Background: two servo leads cross a moving joint in a robot's leg, and each ends in a small friction-held plug. Something must grip them on the servo's side, so that their movement never reaches the plugs.

Requirements:
- Holds two round leads, 3 mm each, side by side, without cutting their jackets.
- Sits on the flat side of a servo case, on two M2.5 threads 12 mm apart and 4.5 mm deep. The leads run between them, square to the line that joins them.
- A fork cheek swings past 8 mm from that face; screw heads must clear it too.
- The leads flex where they leave the grip, at every step.
- Twenty a year.

A small saddle does it: 18 × 8 mm and 4 mm high, with a groove underneath and a screw on each side. PA12 from the powder printer is smooth enough on a jacket, and twenty can share one build.

The groove is 6 mm wide for the two leads but only 2.7 mm high, so that tightening the screws squeezes each lead by 0.3 mm. That is the grip. Powder printing can stray by 0.3 mm, which may take all of it, so pull at each lead once the screws are tight. If one slides, rub the clamp's underside down by 0.3 mm and put a 0.5 mm washer under each screw head. The screws then reach 3.8 mm into the case, or 4.1 mm if the clamp is 0.3 mm thin as well, within its 4.5 mm of thread; the heads stand 5.6 mm off the case, still clear of the cheek. The groove's upper corners are rounded, and both mouths have a 0.4 mm chamfer, because a lead that flexes over a sharp edge wears through there.

Above the groove 1.3 mm of nylon remains. With M2.5 button heads of 1.4 mm, the clamp stands 5.4 mm off the case, 2.6 mm clear of the cheek. Screws 8 mm long reach 4 mm into the case.

CAD program (CadQuery, mm):

```python
"""Lead clamp. A saddle over two leads, with flared mouths"""

import cadquery as cq

M25_CLEAR = 2.7
PAIR = 6  # the two threads in the case's side lie this far from the middle
BUS_D = 3
LEAD_SQUEEZE = 0.3
CLAMP_W, CLAMP_T, CLAMP_RIM = 8, 4, 3  # holds two leads on the side of a servo case, inside the fork's cheek


def tab(x0, x1, root, tip, radius=2):
    """A flange from root to tip, with round corners at its tip."""
    return (
        cq.Workplane("XZ")
        .moveTo(x0, root)
        .lineTo(x0, tip - radius)
        .tangentArcPoint((radius, radius))
        .lineTo(x1 - radius, tip)
        .tangentArcPoint((radius, -radius))
        .lineTo(x1, root)
        .close()
    )


CLAMP_SCREWS = [(-PAIR, 0), (PAIR, 0)]

clamp = (
    cq.Workplane("XY")
    .box(2 * (PAIR + CLAMP_RIM), CLAMP_W, CLAMP_T, centered=(True, True, False))
    .edges("|Z")
    .fillet(2)
    .faces(">Z")
    .workplane(origin=(0, 0, CLAMP_T))
    .pushPoints(CLAMP_SCREWS)
    .hole(M25_CLEAR)
    .cut(tab(-BUS_D, BUS_D, 0, BUS_D - LEAD_SQUEEZE, 1).extrude(CLAMP_W, both=True))
)
mouths = cq.selectors.BoxSelector(
    (-BUS_D - 0.01, -CLAMP_W, -1), (BUS_D + 0.01, CLAMP_W, CLAMP_T - 0.01)
)
clamp = clamp.faces("<Y or >Y").edges(mouths).chamfer(0.4)

result = clamp
```
